Design a gusset to brace a steel column against its base plate. The column carries a robot that swings and brakes above it. Measure from the corner where the column's face meets the base.

- The column's face is vertical and flat. Two gussets stand on each of two opposite faces, 140 mm apart.
- A pad overhangs the face by 20 mm, with its underside 327 mm up. The weld between pad and column must stay reachable.
- The first row of M16 bolts through the base lies 323 mm out, under 30 mm washers. Keep the whole row free for a socket.

Count on 7.5 kN·m for each gusset in a crash, in either direction. The hall is dry. We build 150 columns a year, so 600 gussets.

A triangle of 15 mm S235 plate does this, cut by laser and welded along two edges.

The foot runs out 300 mm and so ends 8 mm short of the washers. The upright edge ends 317 mm up, which leaves 10 mm under the pad for the column's weld.

The inner corner is cut off by 15 mm, so at the column's face the section is 15 x 302 mm: 7.5 kN·m / (15 x 302² / 6) = 33 MPa. The plate is chosen for stiffness, and strength follows easily.

Both tips are cut off square at 10 mm. A sharp tip would burn away under the arc, and a blunt one lets the weld run round the end. The shape is symmetrical through its thickness, so the same piece serves left and right.

The cut at the inner corner takes 15 mm off each edge. A square corner would meet the fillet weld that joins the column to its base, and the plate couldn't lie close against both.

The model, in build123d:

```python
"""End gusset."""

from functools import cache
from build123d import *

RISER_H = 367
RISER_BASE = (445, 1735, 22)
PAD = (220, 340, 18)
COLUMN_H = RISER_H - RISER_BASE[2] - PAD[2]
GUSSET_T = 15
GUSSET_H = COLUMN_H - 10
GUSSET_TIP = 10
GUSSET_SNIPE = 15  # clears the weld between column and base
END_GUSSET = 300


def gusset(reach):
    with BuildPart() as part:
        with BuildSketch(Plane.XY.offset(-GUSSET_T / 2)):
            Polygon((GUSSET_SNIPE, 0), (reach, 0), (reach, GUSSET_TIP), (GUSSET_TIP, GUSSET_H), (0, GUSSET_H), (0, GUSSET_SNIPE), align=None)
        extrude(amount=GUSSET_T)
    return part.part


@cache
def make_end_gusset():
    return gusset(END_GUSSET)


result = make_end_gusset()
```
